Wanted: the piston rod for the cylinder that tilts a demolition robot's tool. It pushes with 105 kN and pulls with 73 kN; fully out, the cylinder's pins are 1,345 mm apart.

At the inner end the rod carries a piston 48 mm long, threaded M36 x 2 right through. Its face toward the rod has a small recess for an O-ring of 2.5 mm cord that seals the thread. The piston, not the rod, must touch the cylinder's bottom. The gland that guides the rod has a 50 mm bore with seal and wiper. At the outer end the flat foot of an eye, 40 x 62 mm, is welded on, 636 mm from the piston's near face.

Concrete dust settles on it all day. 50 a year.

Dust and seals decide the surface: drawn S355 bar, ground and hard-chromed to 49.92 mm over the chrome, so that it slides in the 50 mm gland and doesn't rust. S355 also welds well to the eye, whose end is left flat. Chrome would crack that weld, so the last 10 mm before the eye are ground bare first and painted afterwards; the gland stops 31 mm short of the eye, so its wiper never reaches them.

Buckling is the danger in push. Reckoned as a 50 mm bar over the full 1,345 mm, the rod holds about 350 kN against 105.

The tail is turned to M36 x 2 over 42 mm, then necked to 33 mm for 4 mm, where the O-ring sits. At that neck 73 kN pulls with 85 MPa. The piston seats on a shoulder 46 mm from the tail's end, so the tail stays 2 mm inside it and the piston lands first. A short taper behind the shoulder spares the seals at assembly. Overall length is 682 mm.

CAD program (CadQuery, mm):

```python
"""Tilt cylinder rod. z runs from the tail's end toward the eye; the piston's near face lies at z = 46."""

import cadquery as cq

RUN = 0.08  # a pin or rod is so much under its bore
LIGHT = dict(pin=45, seat=55, boss=80, eye=84, eye_w=40, foot_w=62)
RAM_4 = dict(bore=90, tube=105, rod=50, tail=36, stroke=545, closed=800, speed=140, pivot=LIGHT)
EYE_NECK = 3
CAP_T, CAP_SPIGOT = 12, 14
PISTON_L = 48
RAM_RELIEF = 4
NECK_UNDER = 3


def half_section(points):
    """The half section of a turned piece, from (diameter, z) points."""
    return cq.Workplane("XZ").polyline([(d / 2, z) for d, z in points]).close()


def eye_foot(pivot):
    return pivot["eye"] / 2 + EYE_NECK


def rod_length(ram):
    return ram["closed"] - 2 * eye_foot(ram["pivot"]) - CAP_T - CAP_SPIGOT - 2


ram = RAM_4

tail = ram["tail"]
d, shoulder, relief, top = ram["rod"] - RUN, PISTON_L - 2, tail - NECK_UNDER, rod_length(ram)
bar = half_section([
    (0, 0),
    (tail - 3, 0),
    (tail, 1.5),
    (tail, shoulder - RAM_RELIEF),
    (relief, shoulder - RAM_RELIEF),
    (relief, shoulder),
    (d - 2, shoulder),
    (d, shoulder + 3),
    (d, top),
    (0, top),
]).revolve(360, (0, 0, 0), (0, 1, 0))

result = bar
```
